One motor closes both fingers of a robot gripper through this part, and the fingers must stay shut without power. Heights run along its axis from the line of the finger pivots.

- Two bronze gear sectors of module 1 and 20° pressure angle, cut for a right-hand thread as parts of 48-tooth wheels, stand on opposite sides. Their pivots are 30.5 mm from the axis, and the reduction is 48 to 1.
- Motor shaft: Ø6 mm with a flat, comes from below and ends at −13.5 mm; 1.2 Nm peak.
- Thrust bearing 8 x 16 x 5 mm from 17 to 22 mm, then a ball bearing 5 x 13 x 4 mm from 22 to 26 mm.
- Gripping pushes the part toward those bearings with 458 N rated and 917 N peak.
- The room is closed and packed with MoS2 grease.

A reduction of 48 to 1 on 48 teeth means a single thread. The sectors' pitch radius is 24 mm, which leaves 6.5 mm for the worm: 13 mm pitch diameter and a lead angle of 4.4°. It locks when friction exceeds about 0.07; with this grease I expect 0.1, to be tested. The sectors' side forces cancel, so only thrust remains.

It is turned in 42CrMo4. The thread is chased in the same chucking as the motor's socket, so both run true, then induction-hardened and polished to spare the bronze. Its 16 mm hold five turns. The necks beside it, 10 and 10.4 mm, lie just below the 10.5 mm root and let the tool run out.

The upper neck ends in a collar of 13 mm, 3 mm long, for the thrust washer, which takes 917 / 82 mm² = 11 MPa. A plain shoulder at the neck's 10.4 mm would stop 0.8 mm a side short of the balls' circle, about 12 mm, and leave the washer unbacked under its load. The 6 mm of neck left below the collar still let the tool run out. The 5 mm journal is ground for a press fit. Below, a 12 mm hub has an M3 thread for a set screw on the shaft's flat.

CAD program (build123d, mm):

```python
"""Worm."""

import math
from types import SimpleNamespace as Sizes
from build123d import *

REAM_STOCK = 0.15
GRIPPER = Sizes(r=37.5, room=29.5, roof=28, floor=32.5, shoulder=40, scoop=10, top=77, slab=14, slot=7.1, well=54, palm=7, screws=33.5, screw_seat=33, seam=(1, 0.3))
CRANK_PIVOT = (30.5, 55)
WORM = Sizes(module=1, d=13, length=16, teeth=48, ends=(-26.25, 32.4), width=8, set_at=160, dowel=12, relief=10, backlash=0.08, throat=7)  # the sector's ends, in degrees, leave eight whole teeth
WORM_BEARING, WORM_SOCKET = Sizes(bore=5, od=13, width=4, relief=(10.5, 0.6)), (6.02, 8.5)
THRUST_BEARING, WORM_HUB = Sizes(bore=8, od=16, width=5, washer=1.5), (12, 7)
WORM_COLLAR = (13, 3)  # backs the thrust washer under its balls
FLIP, ALONG_X = Rot(180, 0, 0), Rot(0, 90, 0)


def tan(degrees):
    return math.tan(math.radians(degrees))


def outline(*corners):
    """A face through corners (u, v); a third number chamfers that corner."""
    points = []
    for before, here, after in zip(corners[-1:] + corners[:-1], corners, corners[1:] + corners[:1]):
        p = Vector(here[:2])
        points += [p + (Vector(q[:2]) - p).normalized() * here[2] for q in (before, after)] if len(here) > 2 else [p]
    face = Face(Wire.make_polygon(points))
    return face if face.normal_at().Z > 0 else Face(Wire.make_polygon(points[::-1]))


def half_section(*corners):
    """The sketch (radius, z) of a turned piece."""
    return Plane.XZ * outline(*corners)


def circle_of(r, z, angles, start=0):
    """Places on a circle, facing +z: at the given angles, or so many evenly spaced."""
    angles = [start + 360 * k / angles for k in range(angles)] if isinstance(angles, int) else angles
    return [Rot(0, 0, a) * Pos(r, 0, z) for a in angles]


def radial(r, z, angles, start=0):
    return [p * ALONG_X for p in circle_of(r, z, angles, start)]


def hole_form(*steps):
    """A hole that goes down from z = 0 through steps (diameter, depth)."""
    end = [(0, -steps[-1][1])] if steps[-1][0] else []
    return Solid.revolve(half_section((0, -steps[0][1]), *[(d / 2, -z) for d, z in steps], *end), 360, Axis.Z)


def plain(d, depth):
    return hole_form((d, 0), (d, depth))


def reamed(d, depth):
    """A blind reamed hole, with its drill 1 deeper."""
    core = round(d - REAM_STOCK, 1)
    return hole_form((d, 0), (d, depth), (core, depth), (core, depth + 1), (0, depth + 1 + 0.3 * core))


def holes(form, places):
    with Locations(*places):
        add(form, mode=Mode.SUBTRACT)


WORM_LEAD = math.pi * WORM.module
WORM_FOOT, WORM_NECK = GRIPPER.floor + 1 - CRANK_PIVOT[1], GRIPPER.top - CRANK_PIVOT[1]
WORM_ROOT, WORM_TIP = WORM.d / 2 - 1.25 * WORM.module, WORM.d / 2 + WORM.module
WORM_SCREW = radial(WORM_HUB[0] / 2, WORM_FOOT + 4, [0])


def worm_gap(r):
    return WORM_LEAD / 2 + 0.1 + 2 * (r - WORM.d / 2) * tan(20)


def worm_blank():
    half, journal, end = WORM.length / 2, WORM_BEARING.bore / 2 + 0.003, WORM_NECK + WORM_BEARING.width
    hub, relief, seat, shoulder = WORM_HUB[0] / 2, WORM_FOOT + WORM_HUB[1], THRUST_BEARING.bore / 2 - 0.02, WORM_NECK - THRUST_BEARING.width
    return [(0, WORM_FOOT), (hub, WORM_FOOT, 0.3), (hub, relief), (WORM.relief / 2, relief), (WORM.relief / 2, -half), (WORM_TIP, -half, 1), (WORM_TIP, half, 1), (5.2, half), (5.2, shoulder - WORM_COLLAR[1]),
            (WORM_COLLAR[0] / 2, shoulder - WORM_COLLAR[1]), (WORM_COLLAR[0] / 2, shoulder),
            (seat, shoulder), (seat, WORM_NECK - 0.5, 0.3), (journal, WORM_NECK - 0.5), (journal, end, 0.3), (0, end)]


with BuildPart() as worm:
    revolve(half_section(*worm_blank()), Axis.Z)
    r = WORM_TIP + 0.3
    section = half_section((WORM_ROOT, -worm_gap(WORM_ROOT) / 2), (r, -worm_gap(r) / 2), (r, worm_gap(r) / 2), (WORM_ROOT, worm_gap(WORM_ROOT) / 2))
    groove = Solid.sweep(section, Edge.make_helix(WORM_LEAD, WORM_LEAD, WORM.d / 2), is_frenet=True)
    for turn in range(-3, 3):
        holes(groove, [Pos(0, 0, turn * WORM_LEAD)])
    holes(reamed(*WORM_SOCKET), [Pos(0, 0, WORM_FOOT) * FLIP])
    holes(plain(3, 4), WORM_SCREW)

result = worm.part
```
